We need a lid for the encoder housing of a servo motor, sealed to IP56 and removable for service.

The housing's end face is an 83.8 mm square with its corners stepped in, round a 74.4 mm bore. Measured from the bore's centre, four M4 pan-head screws with 8 mm heads pass through at (±37.5, ±22.5). They clamp lid and housing together, about 1,500 N each, and their heads must bear 3 mm from the joint. The face also has 4.6 mm bores at (22.5, 37.5) and (-22.5, -37.5), free for locating the lid.

The seal is an O-ring, 76 mm inside with a 1.5 mm cord. The encoder's leads stay on the housing's side of the joint. The lid may stand at most 8 mm behind the joint. Yearly need: 6,000.

The lid must put an O-ring, four screws and two locating points on one face. Die-cast A380 gives all of them to size without machining, if the die parts on the joint face.

The lid is 6 mm deep. A 70 mm recess, 3 mm deep, leaves an even 3 mm skin. The O-ring's groove is 1.2 mm deep, which squeezes the 1.5 mm cord by 20% while the lid seats metal to metal. It lies inside all the screw holes, so water that follows a screw stays outside the seal.

Two drafted pegs, 4.3 mm at the root and 3 mm long, enter the spare bores and hold the lid in place while the screws go in. The lobes are sunk 3 mm for the screw heads. The sides have 2 degrees of draft and the outer edge a 1 mm radius. Paint covers the outside except the four screw seats. These are masked, as are the joint face and the groove, because paint under a head creeps and slackens the screw.

The part in CadQuery (millimetres):

```python
"""Rear cover."""

from math import cos, hypot, radians, sin, tan
import cadquery as cq

FRAME = 85
HALF = FRAME / 2
STEP_LIP, STEP_ROOT = 27, 28.7
LOBE_R, STEP_R = 5, 7
LOBE_OUT, LOBE_SIDE = 37.5, 22.5
SCREW_LOBES = [(i * LOBE_OUT, j * LOBE_SIDE) for i in (1, -1) for j in (1, -1)]
SPARE_LOBES = [(LOBE_SIDE, LOBE_OUT), (-LOBE_SIDE, -LOBE_OUT)]
M4_CLEAR = 4.5
HOUSING_L = 58.5
COVER_L = 6
DRAFT, CORE_DRAFT = 1.0, 3.0
ROOT_R = 0.6
HOUSING_DRAFT = 0.6
HOUSING_INSET = HOUSING_L * tan(radians(HOUSING_DRAFT))
COVER_EDGE_R = 1
COVER_SKIN, COVER_ROOM_D = 3, 70
COVER_SEAL_BORE, CORD, SEAL_GROOVE_W, SEAL_GROOVE_DEPTH = 76, 1.5, 2.1, 1.2
PEG_D, PEG_L = 4.3, 3
HEAD_SEAT_R, HEAD_SEAT_AT = 5.8, 3


def polar(r, angle):
    return r * cos(radians(angle)), r * sin(radians(angle))


def slope(length, angle):
    return length * tan(radians(angle))


def turned(corners, angle):
    c, s = polar(1, angle)
    return [(x * c - y * s, x * s + y * c, *rest) for x, y, *rest in corners]


def outline(corners):
    """A polygon, with its corners rounded where they give a radius."""
    points = [c[:2] for c in corners]
    sketch = cq.Sketch().polygon(points + points[:1])
    for x, y, *radius in corners:
        if radius:
            sketch = sketch.reset().vertices(cq.selectors.NearestToPointSelector((x, y, 0))).fillet(radius[0])
    return sketch.reset()


def lathe(profile):
    """Revolves an (r, z) profile about z."""
    return cq.Workplane("XZ").placeSketch(outline(profile)).revolve(360, (0, 0, 0), (0, 1, 0))


def body_corners(inset=0.0):
    """The body's section, moved in all round by inset."""
    lean = (STEP_ROOT - STEP_LIP) / (HALF - STEP_ROOT)
    drop = inset * hypot(1, lean)
    edge, lip, root = HALF - inset, STEP_LIP - drop + inset * lean, STEP_ROOT - drop / (1 + lean)
    step = [(edge, lip, LOBE_R - inset), (root, root, STEP_R + inset), (lip, edge, LOBE_R - inset)]
    return [corner for k in range(4) for corner in turned(step, 90 * k)]


def pattern(profile, places):
    """Sets a revolved feature at each place."""
    feature = lathe(profile).val()
    return cq.Workplane("XY").pushPoints(places).eachpoint(lambda loc: feature.moved(loc))


inside, room = COVER_ROOM_D / 2, COVER_L - COVER_SKIN
ring, half = (COVER_SEAL_BORE + CORD) / 2, SEAL_GROOVE_W / 2

cover = (
    cq.Workplane("XY")
    .placeSketch(outline(body_corners(HOUSING_INSET)))
    .extrude(COVER_L, taper=2 * DRAFT)
    .faces(">Z")
    .edges()
    .fillet(COVER_EDGE_R)
)
cover = cover.cut(lathe([(0, 0), (inside, 0), (inside - 0.3, room, 1.5), (0, room)]))
# The O-ring lies inside all the lobes' holes, and the cover seats metal to metal
cover = cover.cut(lathe([
    (ring - half, 0),
    (ring + half, 0),
    (ring + half - 0.1, SEAL_GROOVE_DEPTH, 0.5),
    (ring - half + 0.1, SEAL_GROOVE_DEPTH, 0.5),
]))
cover = cover.union(pattern([
    (0, -PEG_L),
    (PEG_D / 2 - slope(PEG_L, CORE_DRAFT), -PEG_L, ROOT_R),
    (PEG_D / 2, 0),
    (0, 0),
], SPARE_LOBES))
cover = cover.cut(pattern([
    (0, 0),
    (M4_CLEAR / 2, 0),
    (M4_CLEAR / 2 + 0.2, HEAD_SEAT_AT),
    (HEAD_SEAT_R, HEAD_SEAT_AT, 0.8),
    (HEAD_SEAT_R + 0.3, COVER_L),
    (0, COVER_L),
], SCREW_LOBES))

result = cover
```
